A plywood link on a toy robot swings about a steel rod and must not lean into a switch blade beside it. This part carries the link on the rod.

Datum: the link's inner face on the rod's axis; outward positive, mm.
- Rod: 2 across, smooth steel.
- Link: plywood 2.5 thick, 12 wide, with a 4.5 hole. The maker joins the part to it before packing.
- Along the rod: a fixed plate at −11.9, a collar at +3.2. The part must turn freely between them and keep the link in place.
- The blade's tip is at −3.5, about 50 up the link. The part's own play may use up to 1.5 of that.
- Swing 14°, 90 times a minute, without oil, in dry rooms.
- 40,000 a year, very cheap.

Lean is play divided by length, so the bush takes all the length there is: 14.7 of the 15.1 between plate and collar, with 0.2 left at each end.

I mould it in ABS, which takes cyanoacrylate well; acetal would run better but hardly bonds. A flange, 10 across and 1.2 thick, is glued against the wood and sets the link square. A 4.4 spigot centres it in the 4.5 hole.

The mould parts at the back of the flange. The bore is therefore narrowest there, at 2.15, and opens by 0.6° toward both ends, to about 2.37 and 2.24. The rod can tilt by (0.185 + 0.12)/14.7, or 1.2°, which moves the link 1.05 at the blade. The sleeve tapers from 4.8 outside, so the wall stays between 1.1 and 1.3. Lead-ins of 0.3 help the rod in.

CAD program (build123d, mm):

```python
"""Rocker bush. The origin is on the flange's face, which is glued to the rocker and sets it square; the spigot points to +z."""

import math
from build123d import *

PLY = 2.5  # basswood model plywood
BUSH_END_PLAY = 0.2
LEAD_IN = 0.3
CORNER_R = 0.4  # inside corners of the mouldings
GEARBOX_T = 18.8
PLATE_IN = GEARBOX_T / 2
PLATE_OUT = PLATE_IN + PLY
COLLAR_L = 4
PIVOT_ROD_L = 62
BUSH_L = PIVOT_ROD_L / 2 - COLLAR_L - PLATE_OUT - 2 * BUSH_END_PLAY
BUSH_SEAT_D, BUSH_SPIGOT_L, GLUE_PLAY = 4.5, 3, 0.1
BUSH_D, BUSH_FLANGE_D, BUSH_FLANGE_T = 4.8, 10, 1.2
BUSH_BORE, BUSH_DRAFT = 2.15, 0.6  # the bore is narrowest where the mould parts


def nearest(vertices, point):
    return vertices.sort_by_distance(Vector(point))[0]


bore, spigot, sleeve, flange = BUSH_BORE / 2, (BUSH_SEAT_D - GLUE_PLAY) / 2, BUSH_D / 2, BUSH_FLANGE_D / 2
end, back, tip = BUSH_SPIGOT_L - BUSH_L, -BUSH_FLANGE_T, BUSH_SPIGOT_L
slope = math.tan(math.radians(BUSH_DRAFT))
mouths = [(bore + slope * abs(z - back), z) for z in (tip, end)]
spigot_end = (spigot - slope * tip, tip)
with BuildPart() as bush:
    with BuildSketch(Plane.XZ) as section:
        Polygon(mouths[0], (bore, back), mouths[1], (sleeve - slope * (back - end), end), (sleeve, back), (flange, back), (flange, 0), (spigot, 0), spigot_end, align=None)
        fillet(nearest(section.vertices(), (sleeve, back)), CORNER_R)
        chamfer([nearest(section.vertices(), corner) for corner in (*mouths, spigot_end)], LEAD_IN)
    revolve(axis=Axis.Z)

result = bush.part
```
